The driver of a sweeper sits on a hood that is hinged to the top of a 2 mm steel front panel, and this piece has to take the hinges' loads to the body's corners. The panel's side flanges are 816 mm apart inside and 18 mm deep, with inside bends of 2 mm radius; two 4 mm hinge lugs stand 191.5 mm each side of the middle, with their pins 305 mm above the deck and 8 mm ahead of the panel's inner face. When the driver braces against the pedal each pin is pulled rearward with 250 N, and 100 N on the opened hood twists each lug with about 50 Nm. Room behind the panel runs from 235.5 to 254.5 mm above the deck. Yearly need: 300.

The load is bending and twist together, in a space 18 mm deep and 19 mm high. A closed tube resists twist far better than an angle or flat bar of that size, so I use square steel tube, 16 x 16 x 2 mm, S235, sawn to 816 mm to reach from flange to flange.

The tube's corners are rounded, 4 mm outside and 2 mm inside, which leaves a section modulus of 392 mm³ and 188 mm² within the middle line of its wall. Taken alone, without the panel's help, it sees 250 x 216.5 / 392 = 138 MPa in bending when the driver braces. The opened hood's twist gives a shear stress of 50,000 / (2 x 188 x 2) = 66 MPa.

The panel's inside bends would foul square ends. Both ends are therefore mitred by 8 degrees, which shortens the front face by 2.2 mm at each end and clears the 2 mm radius, while the rear face keeps its full length for the weld to the flanges. The beam is powder coated with the body after welding.

CAD program (CadQuery, mm):

```python
"""Hinge beam, stood on end: z runs along it from one end, and its +x face lies against the panel."""

from math import radians, tan
import cadquery as cq

SKIN = 2
BODY_Y = 412
HINGE_BEAM = 16
MITRE = 8
HINGE_BEAM_L, MITRE_L = 2 * (BODY_Y - 2 * SKIN), HINGE_BEAM * tan(radians(MITRE))


def cut_box(size, wall, length):
    bore = (
        cq.Workplane("XY")
        .rect(size - 2 * wall, size - 2 * wall)
        .extrude(length)
        .edges("|Z")
        .fillet(wall)
    )
    return (
        cq.Workplane("XY")
        .rect(size, size)
        .extrude(length)
        .edges("|Z")
        .fillet(2 * wall)
        .cut(bore)
    )


half = HINGE_BEAM / 2
mitred = (
    cq.Workplane("XZ")
    .polyline([(-half, 0), (half, MITRE_L), (half, HINGE_BEAM_L - MITRE_L), (-half, HINGE_BEAM_L)])
    .close()
    .extrude(HINGE_BEAM, both=True)
)

result = cut_box(HINGE_BEAM, SKIN, HINGE_BEAM_L).intersect(mitred)
```
